Lines steady the hanging hose of a cleaning drone, and each is clipped to one of two anchor points beside the hub. The hose and lance weigh up to 216 N; a 15 degree swing puts about 60 N on one line, sideways or down. Measure outward from the hub's centreline and down from the underside of its lower plate. The 2.5 mm plate is free to be drilled from 90 to 150 mm, except from 127 to 136 mm, where a wall of the hub stands on it. A battery box hangs 10 mm below the plate and reaches out to 119 mm. A canopy wall crosses the part's path between 154 and 163 mm, and its rim hangs 4.5 mm below the plate. The line's 5 mm hook needs its hole at least 20 mm outside that wall. The part works outdoors in spray, and 240 are needed a year.

The anchor has to duck under the canopy's rim and come out beyond it, all in one plane. That suits a profile laser cut from 10 mm 6061-T6 plate, with no bend or weld.

An 8 mm high foot lies against the plate and is tapped for two M4 screws from above, at 102 and 120 mm. Beyond it the lug steps down, passes 1 mm below the rim and runs out as a bar 14 mm high. The 8 mm hole is at 187 mm, about 24 mm outside the wall, with 3 mm of metal round it and rounded corners for the hook. Through 10 mm of plate, a 6 mm hole would pass a 5 mm hook only if the bend's inside radius were at least 13 mm, and common snap hooks of that size are bent tighter. The 8 mm hole takes bends from 6 mm.

The weakest section is the foot at the outer screw. A 60 N downward pull acts there on 67 mm: 4,020 N mm / 64 mm³ = 63 MPa, about a quarter of the yield strength. A sideways pull gives about half as much.

The part in build123d (millimetres):

```python
"""Hose eye. A lug that reaches out under the canopy's rim, for the lines that steady the hose.

x runs outward from the hub's centreline; z = 0 is the hub's mid-height, 28.5 mm above the lower plate's underside.
"""

from build123d import *

STUB_H = 52
PLATE_T = 2.5
DECK_TOP = STUB_H / 2 + PLATE_T
EYE_T = 10
EYE_SCREW_X = (102, 120)
EYE_AT = (187, -41)
EYE_R = 7
EYE_HOLE = 8  # lets the bend of a 5 mm hook through the plate
EYE_FOOT = 8


def outline(points, radii=None, plane=Plane.XY):
    """A polygon on a plane; radii maps a corner's index to its radius."""
    with BuildSketch(plane) as sketch:
        with BuildLine():
            Polyline(points, close=True)
        make_face()
        for k, r in (radii or {}).items():
            fillet(sketch.vertices().sort_by_distance((*points[k], 0))[0], r)
    return sketch.sketch


(x, z), top = EYE_AT, -DECK_TOP
side = [(95, top), (95, top - EYE_FOOT), (127, top - EYE_FOOT), (138, z - EYE_R), (x + EYE_R, z - EYE_R), (x + EYE_R, z + EYE_R), (150, z + EYE_R), (145, top)]
with BuildPart() as eye:
    extrude(outline(side, {1: 2, 2: 5, 3: 5, 4: EYE_R - 1, 5: EYE_R - 1, 6: 3}, Plane.XZ), amount=EYE_T / 2, both=True)
    with Locations(Plane.XZ * Pos(EYE_AT)):
        Hole(EYE_HOLE / 2)
    with Locations(*[(x, 0, top) for x in EYE_SCREW_X]):
        Hole(2)

result = eye.part
```
